At the back of a robot arm's open base, a snap-in rocker switch and a barrel jack need a support that takes the push of a hand, say 30 N. The switch wants an opening of 19.2 x 12.9 mm under a 21 x 15 mm bezel; the jack has an M12 thread, a 14 mm flange and a nut 14 mm across flats. Two M3 screws come up through the base floor, 30 mm apart and 14 mm behind the plane of the outer face, and take nuts on top. There is room for 60 mm of width and 50 mm of height. A ring just outside the face reaches 11 mm above the floor, and the plug must pass over it. The room is dry, and 1,000 are made a year.

One angle of 2 mm 5052-H32 aluminium does the job: laser cut, then bent once with a 2 mm inside radius. The face is 46 mm wide and 40 mm high, and the foot reaches back 20 mm, which leaves 4.4 mm of metal behind the screw holes.

Switch and jack sit side by side, centred 27 mm above the floor, so the jack's flange clears the ring by 9 mm. Between their openings 5.3 mm of metal remains, and the bezel and flange stay 3.5 mm apart. The jack's hole is 12.2 mm.

A 30 N push at that height bends the foot at its screw holes with 30 × 26 = 780 N mm. On the 39.6 x 2 mm left there that is 30 MPa, far below yield. The free corners are rounded to 3 mm.

CAD program (build123d, mm):

```python
"""Supply panel."""

from build123d import *

THIN = 2
CLEAR_M3 = 3.2
PANEL_W = 46
PANEL_H = 40
PANEL_FOOT = 20
PANEL_R = 3
PANEL_HOLES, PANEL_HOLE_IN, PANEL_LEVEL = 30, 14, 27
SWITCH_Y, SWITCH_CUT, JACK_Y, JACK_HOLE = 8, (19.2, 12.9), -13, 12.2  # for a KCD1 rocker switch and a DC-099 barrel jack 5.5 x 2.1
PANEL_SCREWS = [(-PANEL_HOLE_IN, side * PANEL_HOLES / 2) for side in (-1, 1)]


def bend_section(thickness):
    """The quarter ring of a square bend about the origin, in the quadrant +x, -y."""
    with BuildSketch() as section:
        Circle(2 * thickness)
        Circle(thickness, mode=Mode.SUBTRACT)
        Rectangle(2 * thickness, 2 * thickness, align=(Align.MIN, Align.MAX), mode=Mode.INTERSECT)
    return section.sketch


def panel_foot():
    with BuildSketch() as foot:
        with Locations((-PANEL_FOOT, 0)):
            Rectangle(PANEL_FOOT - 2 * THIN, PANEL_W, align=(Align.MIN, Align.CENTER))
        fillet(foot.vertices().group_by(Axis.X)[0], PANEL_R)
        with Locations(PANEL_SCREWS):
            Circle(CLEAR_M3 / 2, mode=Mode.SUBTRACT)
    return foot.sketch


def panel_face():
    with BuildSketch() as face:
        with Locations((0, 2 * THIN)):
            Rectangle(PANEL_W, PANEL_H - 2 * THIN, align=(Align.CENTER, Align.MIN))
        fillet(face.vertices().group_by(Axis.Y)[-1], PANEL_R)
        with Locations((SWITCH_Y, PANEL_LEVEL)):
            Rectangle(*SWITCH_CUT, mode=Mode.SUBTRACT)
        with Locations((JACK_Y, PANEL_LEVEL)):
            Circle(JACK_HOLE / 2, mode=Mode.SUBTRACT)
    return face.sketch


with BuildPart() as panel:
    extrude(panel_foot(), amount=THIN)
    with BuildSketch(Plane.XZ), Locations((-2 * THIN, 2 * THIN)):
        add(bend_section(THIN))
    extrude(amount=PANEL_W / 2, both=True)
    with BuildSketch(Plane.YZ):
        add(panel_face())
    extrude(amount=-THIN)

result = panel.part
```
